A belt-driven generator stands upright on a mower's deck, and its belt is tensioned by shifting the generator. This part joins generator and deck. Datum: the generator's axis in its normal place, y away from the engine.

- Generator: 4.9 kg, body 130 across, pilot 50 × 3, four M6 threads on an 80 circle at 45° to y.
- Its shaft's shoulder lies 12 below its foot and must come 8 below the deck's top, to line up the belt.
- Deck: four M8 threads at x ±100, y −27 and 37, around an opening 80 wide and 120 long.
- Travel: 15 towards the engine to lay the belt, 25 away to tension it.
- A wall stands at y 92; side panels leave 280 of width.
- Belt pull about 250 N, with vibration.
- 400 yearly.

The thickness is settled by the belt line: 12 − 8 = 4 mm. So this is a flat plate of 4 mm S235, laser-cut and powder coated, with nothing folded.

It is 230 × 130. At full travel its rear edge reaches 65 + 25 = 90, 2 short of the wall, and in the normal place it covers the deck's opening.

Four slots, 9 wide, allow 40 of travel. Their centres sit at y ±32 on the plate while the deck's bolts lie 5 further from the engine, which splits the travel into 15 in and 25 out. The slots run along y only, so the generator stays square to the belt while it slides.

A 50.5 hole centres the generator's pilot, and four 6.6 holes take its M6 bolts from below. These go in before the plate is set on the deck. The belt's 250 N is held by friction under the four M8 bolts.

The part in build123d (millimetres):

```python
"""Generator plate. Slides on the deck to tension the belt."""

from math import cos, radians, sin
from build123d import *

PLATE = 4
CLEAR = {3: 3.4, 4: 4.5, 5: 5.5, 6: 6.6, 8: 9}
GENERATOR_PCD = 80
GENERATOR_PILOT_D = 50
SLIDE_SIZE = (230, 130)
SLIDE_BOLTS = (200, 64)
SLIDE_IN, SLIDE_OUT = 15, 25  # to lay the belt, and to take it up
BOTTOM = (Align.CENTER, Align.CENTER, Align.MIN)


def polar(radius, angle):
    return radius * cos(radians(angle)), radius * sin(radians(angle))


def rod(d, z0, z1, places=((0, 0, 0),), mode=Mode.ADD):
    """Cylinders along z from z0 to z1, at each place."""
    with Locations(*places), Locations((0, 0, min(z0, z1))):
        Cylinder(d / 2, abs(z1 - z0), align=BOTTOM, mode=mode)


def bore(d, z0, z1, places=((0, 0, 0),)):
    rod(d, z0, z1, places, Mode.SUBTRACT)


def ring_of(pcd, count, start=0):
    return [(*polar(pcd / 2, start + 360 * k / count), 0) for k in range(count)]


with BuildPart() as plate:
    with BuildSketch():
        RectangleRounded(*SLIDE_SIZE, 10)
        with GridLocations(*SLIDE_BOLTS, 2, 2):
            SlotCenterToCenter(SLIDE_IN + SLIDE_OUT, CLEAR[8], rotation=90, mode=Mode.SUBTRACT)
    extrude(amount=PLATE)
    bore(GENERATOR_PILOT_D + 0.5, 0, PLATE)
    bore(CLEAR[6], 0, PLATE, ring_of(GENERATOR_PCD, 4, 45))

result = plate.part
```
